We need a wheel carrier for the back of a folding table, 40,000 a year.

It fixes to the outer face of a leg, 30 mm wide. Two M5 screws sit on the face's centreline, 65 and 100 mm up the leg from the floor. The wheel's axle is an M6 bolt across the table, 22 mm up the leg and 59.5 mm out from that face. The wheel is 50 mm in diameter, with a hub 17.2 mm wide that turns on a 17.8 mm long steel bush. The bolt clamps your piece onto the ends of that bush.

The wheels carry only the folded table when it is leaned back and rolled. Allow 260 N on each for bumps, along the leg at worst. Expect wet floors and grit.

The axle needs support on both sides of the wheel, and the leg offers only a flat face, so I make a channel with two long cheeks. It is 2 mm DC01 with 18 mm between the cheeks. That leaves 0.2 mm over the bush for the powder coat, and the bolt closes the rest.

The web is 60 mm long and 22 mm wide, with 5.5 mm holes at 35 mm pitch. A bump makes 260 × 59.5 = 15.5 N·m at the leg's face. With the web bearing on its far edge, a single screw 47.5 mm away would see about 330 N, which is light for M5.

The axle sits 60.5 mm lower than the middle of the screws, so the cheeks slant down to a rounded nose with a 6.6 mm hole. At this volume a progressive die makes it, with the screw holes serving as pilots.

The model, in CadQuery:

```python
"""Fork.

The origin lies on the leg's face, midway between the screws, 82.5 mm up the leg.
+x points up the leg and +z away from its face. AXLE_OUT counts from the leg's middle, 12.5 mm behind that face.
"""

import cadquery as cq

SHEET = 2
BEND_R = 2
TUBE_D = 25
M5_HOLE = 5.5
M6_HOLE = 6.6
FORK_S = 82.5
FORK_BOLTS = 35
FORK_W, FORK_L, FORK_NOSE, AXLE_S, AXLE_OUT = 22, 60, 10, 22, 72  # folded, it rolls from 18 degrees of lean on
FORK_GAP = FORK_W - 2 * SHEET

BENT = BEND_R + SHEET

FORK_EYE = (AXLE_S - FORK_S, AXLE_OUT - TUBE_D / 2)
# corners (x, z) or (x, z, radius)
FORK_CHEEK = [(-FORK_L / 2, 0), (-FORK_L / 2, BENT + 4, 5), (FORK_EYE[0] - FORK_NOSE, FORK_EYE[1] - FORK_NOSE, 10), (FORK_EYE[0] - FORK_NOSE, FORK_EYE[1] + FORK_NOSE, 9),
              (FORK_EYE[0] + FORK_NOSE, FORK_EYE[1] + FORK_NOSE, 15), (FORK_L / 2, BENT + 8, 5), (FORK_L / 2, 0)]

# the side outline over the full width, with the outside of the bends
fork = cq.Workplane("XZ").polyline([c[:2] for c in FORK_CHEEK]).close().extrude(FORK_W / 2, both=True)
for x, z, r in (c for c in FORK_CHEEK if len(c) == 3):
    fork = fork.edges(cq.selectors.NearestToPointSelector((x, 0, z))).fillet(r)
fork = fork.edges("|X and <Z").fillet(BENT)

# the room between the cheeks, with the inside of the bends
gap = (
    cq.Workplane("XY", origin=(0, 0, SHEET))
    .box(4 * FORK_L, FORK_GAP, AXLE_OUT, centered=(True, True, False))
    .edges("|X and <Z")
    .fillet(BEND_R)
)
fork = fork.cut(gap)

axle = cq.Workplane("XZ").center(*FORK_EYE).circle(M6_HOLE / 2).extrude(FORK_W, both=True)
bolts = cq.Workplane("XY").rarray(FORK_BOLTS, 1, 2, 1).circle(M5_HOLE / 2).extrude(BENT, both=True)

result = fork.cut(axle).cut(bolts)
```
